We need the piece that carries a swivel castor at each corner of a mobile robot's chassis. Take the castor's swivel axis as datum. The castor's top plate is 67 × 77 mm, with four 8.2 mm holes at 51.5 mm across the robot and 61.5 mm along it, and its top lies 90 mm over the floor. Two steel chassis walls, 4 mm thick, are there to hold on to: one runs along the robot 93 mm inboard of the axis, the other across it 141 mm towards the middle. They meet in a corner. Keep within 55 mm outboard and 50 mm towards the robot's end. On a bad floor two castors carry everything, 750 N each, and the wheel touches down 20 mm off the axis in any direction. Two corners are mirror images of the other two. 1,200 a year.

The load comes up well outboard of the walls, so this is a shelf welded along both. I laser-cut it from 8 mm S235, which welds to the chassis without preparation.

The thickness gives the castor's M8 bolts a thread one diameter deep, straight through the plate, so there are no nuts to hold above it. Bending is mild. 750 N at 93 + 20 = 113 mm from the long wall is 85 N m. Over the 181 mm edge on that wall, 8 mm thick, that makes 44 MPa, even if the cross wall helps nothing.

The inner corner is cut off by 6 mm to stay clear of the joint where the walls meet. The edge between the cross wall and the castor runs at a slant, since the outer corner there would carry little. Nothing is countersunk or one-sided, so the same piece turned over serves the mirrored corners.

The part in build123d (millimetres):

```python
"""Castor seat.

The origin is the middle of the robot, halfway through the plate's thickness; x runs outboard and y
towards the robot's end. The castor's swivel axis stands at CASTOR.
"""

from build123d import *

PLATE_T = 4
THICK_T = 8
WEB_X = 88
BULKHEAD_Y = 205
CASTOR = (185, 350)
CASTOR_HOLES = (51.5, 61.5)
CUT = Mode.SUBTRACT


def grid(dx, dy, x=0, y=0):
    return [(x + a * dx / 2, y + b * dy / 2) for a in (-1, 1) for b in (-1, 1)]


def outline(*corners):
    """A face through corners (x, y) or (x, y, radius)."""
    with BuildSketch() as shape:
        Polygon(*[c[:2] for c in corners], align=None)
        for x, y, radius in (c for c in corners if len(c) == 3):
            fillet(shape.vertices().sort_by_distance((x, y, 0))[0], radius)
    return shape.sketch


def circles(d, centres):
    """Holes in the sketch."""
    with Locations(*centres):
        Circle(d / 2, mode=CUT)


root, wall = WEB_X + PLATE_T, BULKHEAD_Y + PLATE_T
with BuildPart() as seat:
    with BuildSketch():
        add(outline((root, wall + 6), (root + 6, wall), (root + 40, wall), (CASTOR[0] + 42, CASTOR[1] - 50, 15), (CASTOR[0] + 42, CASTOR[1] + 46, 10), (root, CASTOR[1] + 46)))
        circles(8, grid(*CASTOR_HOLES, *CASTOR))
    extrude(amount=THICK_T / 2, both=True)

result = seat.part
```
